A spin coater's lid turns on two friction hinges. This block carries the right-hand one, a spring's arbor and the lid's stop at 100° open.

Origin on the hinge axis; x outward, y back, z up.
- Top plate at z −8, with M4 threads under it at (−6, −12) and (26, −12).
- Hinge shaft: 4.05 over its knurl, to be gripped from x −7 to 7. Its 6.2 mm friction barrel turns beside it, from x −7.2 inward.
- Arbor: shank 5.03 × 7, shoulder at x 39.
- Lid: its rear face stays 4.5 from the axis; shut, it stands at y −4.5. Its underside has a pocket over x −14 to 48, forward to y −18.5, with its roof at z 0.5.

Pushed past the stop with 25 N at 0.3 m, the lid puts 3.8 N m into each hinge. Friction adds 0.75 N m in normal use. Solvents run over it. 150 a year of this hand.

One block should hold both shafts in line and stop the lid, in the narrow space behind it. I mill it from 304, which needs no coating against solvent and keeps a firm grip on pressed-in shafts.

A 14 mm knuckle has a 4.0 bore for the knurled shaft, and a 7 mm lug a 5.0 bore for the arbor. Their upper front corners are rounded at 4 mm about the axis, so the lid's face, 4.5 away, swings past with 0.5 to spare. Behind the axis the top slopes down by 10° at that same 4.5 mm; there the lid lands flat at 100°.

The foot runs forward under the lid, which hides the screws when shut. It is 4.5 mm thick, which leaves 0.4 under the friction barrel. At the stop the block tips over its heel, 20.5 mm behind the screws: 3.8 / 0.0205 = 185 N, or 93 N a screw.

The model, in CadQuery:

```python
"""Right hinge block. Its knuckle takes the torque hinge's knurled shaft, its lug the spring's arbor; their slanted heels stop the open lid. The origin lies on the axis"""

import math

import cadquery as cq

CLEAR = {2.5: 2.9, 3: 3.4, 4: 4.5, 5: 5.5, 6: 6.6, 8: 9.0}
TOP_Z = 319
LID_SIZE = (334, 290)
HINGE_Y = 149.5
HINGE_Z = 327
LID_OPEN = 100
HINGE_LEAF = 2.5
HINGE_BORE = 4
HINGE_FOOT, FOOT_START, TOE, KNUCKLE, KNUCKLE_R, HEEL = 4.5, -12, 17, 14, 4, 8.5  # the block's toe reaches under the lid
LEAF_SEAT_Y = LID_SIZE[1] / 2 - HINGE_LEAF
HINGE_REACH = HINGE_Y - LEAF_SEAT_Y  # from the hinge's axis to the lid
BLOCK_HOLES = [(-6, -12), (26, -12)]
LUG_X = 32
LUG_W = 7
ARBOR_SEAT = 5

HEEL_FACE, BLOCK_Z = HINGE_REACH - HINGE_LEAF, TOP_Z - HINGE_Z

# The slanted heel lies HEEL_FACE from the axis
slant = math.radians(LID_OPEN - 90)
heel_top_y = (HEEL_FACE - KNUCKLE_R * math.cos(slant)) / math.sin(slant)
heel_back_z = (HEEL_FACE - HEEL * math.sin(slant)) / math.cos(slant)


def knuckle(start, width, bore):
    return (
        cq.Workplane("YZ", origin=(start, 0, 0))
        .moveTo(-KNUCKLE_R, BLOCK_Z)
        .lineTo(HEEL, BLOCK_Z)
        .lineTo(HEEL, heel_back_z)
        .lineTo(heel_top_y, KNUCKLE_R)
        .lineTo(0, KNUCKLE_R)
        .tangentArcPoint((-KNUCKLE_R, 0), relative=False)
        .close()
        .moveTo(0, 0)
        .circle(bore / 2)
        .extrude(width)
    )


part = (
    cq.Workplane("XY", origin=(0, 0, BLOCK_Z))
    .moveTo(FOOT_START, -TOE)
    .rect(LUG_X + LUG_W - FOOT_START, TOE + HEEL, centered=False)
    .extrude(HINGE_FOOT)
    .edges("|Z")
    .edges("<Y")
    .fillet(KNUCKLE_R)
    .faces(">Z")
    .workplane(origin=(0, 0, 0))
    .pushPoints(BLOCK_HOLES)
    .hole(CLEAR[4])
)

for start, width, bore in ((-KNUCKLE / 2, KNUCKLE, HINGE_BORE), (LUG_X, LUG_W, ARBOR_SEAT)):
    part = part.union(knuckle(start, width, bore))

result = part
```
